Design the cover strip that carries the small instruments of a 400 mm wide switchgear panel. Zero is the panel's middle, at the height of its two fixing screws. These are M5 shoulder screws at x = ±186, with a shoulder 7 mm across and 25 mm long that seats on the frame, 25 mm behind the strip's face. The free height runs from -43 to +71 mm. A cross rail lies behind the upper part, from +27 mm upward, with its front 23 mm behind the face. The strip holds a rotary switch and a lamp for 22.3 mm holes, with 29 mm bezels, and a voltage indicator for a cut-out of 68 × 34 mm with a 74 × 39 mm bezel. It is seen by the operator and comes off for service. We build 300 a year.

This is a shallow tray of 2 mm steel, laser cut, folded and powder coated. It is 396 mm wide, which leaves 2 mm to each edge of the panel, and runs from -40 to +61 mm.

The bottom and side flanges are 25 mm deep and reach the frame. The cross rail would foul them higher up, so the top flange, and the sides above +26 mm, stop at 22.5 mm. The screw holes are 7.5 mm, free on the 7 mm shoulders, so tightening doesn't dish the sheet. Switch, indicator and lamp sit in one row at x = -118, -40 and 137; between the bezels of switch and indicator 26.5 mm stay free.

The part in build123d (millimetres):

```python
"""Narrow strip."""

import math
from build123d import *

PANEL_W, NARROW_W = 420, 400
SHEET = 2  # frame and covers; every sheet is bent at an inside radius of one thickness
FRAME_Y = 25
FRAME_H = 1590
SILL_H = 44
SEAM, SCREW_IN = 2, 14  # from a panel's edge to its covers and to their screws
SHOULDER_HOLE = 7.5
STRIP_Z = (1479, 1580)
SHALLOW = FRAME_Y - SHEET - 0.5  # flanges that pass in front of a cross rail
STRIP_ROW = 1519
SCORE = 0.25
STRIP_X = {PANEL_W: dict(knob=-154, blank=-104, volts=-30, fault=64, lamp=146), NARROW_W: dict(knob=-118, volts=-40, lamp=137)}
DEVICE_HOLE, METER_CUT = 22.3, 45  # IEC 60947-5-1, IEC 61554
INDICATOR_W = 68
INDICATOR_H = 34
CUT = Mode.SUBTRACT


def front(y):
    """Sketches on it are in (u, z); a negative amount extrudes backward."""
    return Plane.XZ.offset(-y)


def discs(d, *places, mode=Mode.ADD):
    with Locations(*(places or [(0, 0)])):
        Circle(d / 2, mode=mode)


def pads(w, h, *places, r=0, mode=Mode.ADD):
    with Locations(*(places or [(0, 0)])):
        RectangleRounded(w, h, r, mode=mode) if r else Rectangle(w, h, mode=mode)


def outline(points, r=0, mode=Mode.ADD):
    """A polygon with its corners rounded; a third number is that corner's own radius or, if negative, its chamfer."""
    face = Face(Wire.make_polygon([Vector(*p[:2]) for p in points]))
    radii = [p[2] if len(p) > 2 else r for p in points]
    for radius in sorted(set(radii) - {0}):
        corners = [Vector(*p[:2]) for p, own in zip(points, radii) if own == radius]
        vertices = [v for v in face.vertices() if Vector(v) in corners]
        face = face.fillet_2d(radius, vertices) if radius > 0 else face.chamfer_2d(-radius, -radius, vertices)
    add(face if face.normal_at().Z > 0 else -face, mode=mode)


def band(points, t, radius, aside=0):
    """A face of width t along a line whose corners have that radius, or aside from it."""
    line, faces = [Vector(*p) for p in points], []
    ways = [(b - a).normalized() for a, b in zip(line, line[1:])]
    lefts = [Vector(-w.Y, w.X) for w in ways]
    for shift in (aside + t / 2, aside - t / 2):
        start = here = line[0] + lefts[0] * shift
        edges = []
        for k, corner in enumerate(line[1:-1]):
            hand = math.copysign(1, ways[k].cross(ways[k + 1]).Z)
            setback = radius * math.tan(math.radians(ways[k].get_angle(ways[k + 1])) / 2)
            centre = corner - ways[k] * setback + lefts[k] * (hand * radius)
            arc = [centre + n.normalized() * (shift - hand * radius) for n in (lefts[k], lefts[k] + lefts[k + 1], lefts[k + 1])]
            edges += [Edge.make_line(here, arc[0]), Edge.make_three_point_arc(*arc)]
            here = arc[2]
        end = line[-1] + lefts[-1] * shift
        faces.append((start, end, edges + [Edge.make_line(here, end)]))
    (a0, a1, left), (b0, b1, right) = faces
    return Face(Wire([*left, Edge.make_line(a1, b1), *right, Edge.make_line(b0, a0)]))


def folded(points, t, r=None):
    """The section of a sheet of thickness t, bent along this centre line at the inside radius r."""
    add(band(points, t, (r or t) + t / 2))


def pan(corners, depths):
    """A cover's face (corners anticlockwise, in y = 0) with a flange folded back from each edge; depth 0: no flange."""
    bend, n = 2 * SHEET, len(corners)
    points = [Vector(x, 0, z) for x, z in corners]
    ways = [(points[(k + 1) % n] - points[k]).normalized() for k in range(n)]
    outs = [Vector(w.Z, 0, -w.X) for w in ways]
    flat = [points[k] - outs[k - 1] * (bend * bool(depths[k - 1])) - outs[k] * (bend * bool(depths[k])) for k in range(n)]
    with BuildSketch(front(0), mode=Mode.PRIVATE) as face:
        outline([(p.X, p.Z) for p in flat])
    extrude(face.sketch, amount=-SHEET)
    for k in (k for k in range(n) if depths[k]):
        relief = [(depths[k] + bend) * (ways[(j + 1) % n].dot(outs[j]) > 0) for j in (k - 1, k)]  # at an inside corner
        with BuildSketch(Plane(flat[k] + ways[k] * relief[0], outs[k], ways[k]), mode=Mode.PRIVATE) as flange:
            folded([(-1, SHEET / 2), (bend - SHEET / 2, SHEET / 2), (bend - SHEET / 2, depths[k])], SHEET)
        extrude(flange.sketch, amount=(flat[(k + 1) % n] - flat[k]).length - sum(relief))


def tray(w, z0, z1, bottom, sides, top):
    pan([(-w / 2, z0), (w / 2, z0), (w / 2, z1), (-w / 2, z1)], [bottom, sides, top, sides])


def block(x0, x1, y0, y1, z0, z1, mode=Mode.ADD):
    with Locations(((x0 + x1) / 2, (y0 + y1) / 2, (z0 + z1) / 2)):
        Box(abs(x1 - x0), abs(y1 - y0), abs(z1 - z0), mode=mode)


w = NARROW_W

x = STRIP_X[w]
with BuildPart() as strip:
    tray(w - 2 * SEAM, STRIP_Z[0] - STRIP_ROW, STRIP_Z[1] - STRIP_ROW, FRAME_Y, FRAME_Y, SHALLOW)
    block(-w / 2, w / 2, SHALLOW, FRAME_Y, FRAME_H - SILL_H - 1 - STRIP_ROW, 70, CUT)  # clears the head rail
    with BuildSketch(front(0)):
        discs(SHOULDER_HOLE, *[(s * (w / 2 - SCREW_IN), 0) for s in (-1, 1)])
        discs(DEVICE_HOLE, (x["knob"], 0), (x["lamp"], 0))
        pads(INDICATOR_W, INDICATOR_H, (x["volts"], 0))
        if "fault" in x:
            pads(92, METER_CUT, (x["fault"], 0))
    extrude(amount=-SHEET, mode=CUT)
    if "blank" in x:  # scored for one more instrument
        with BuildSketch(front(0)):
            pads(METER_CUT + 1, METER_CUT + 1, (x["blank"], 0))
            pads(METER_CUT - 1, METER_CUT - 1, (x["blank"], 0), mode=CUT)
        extrude(amount=-SCORE, mode=CUT)

result = strip.part
```
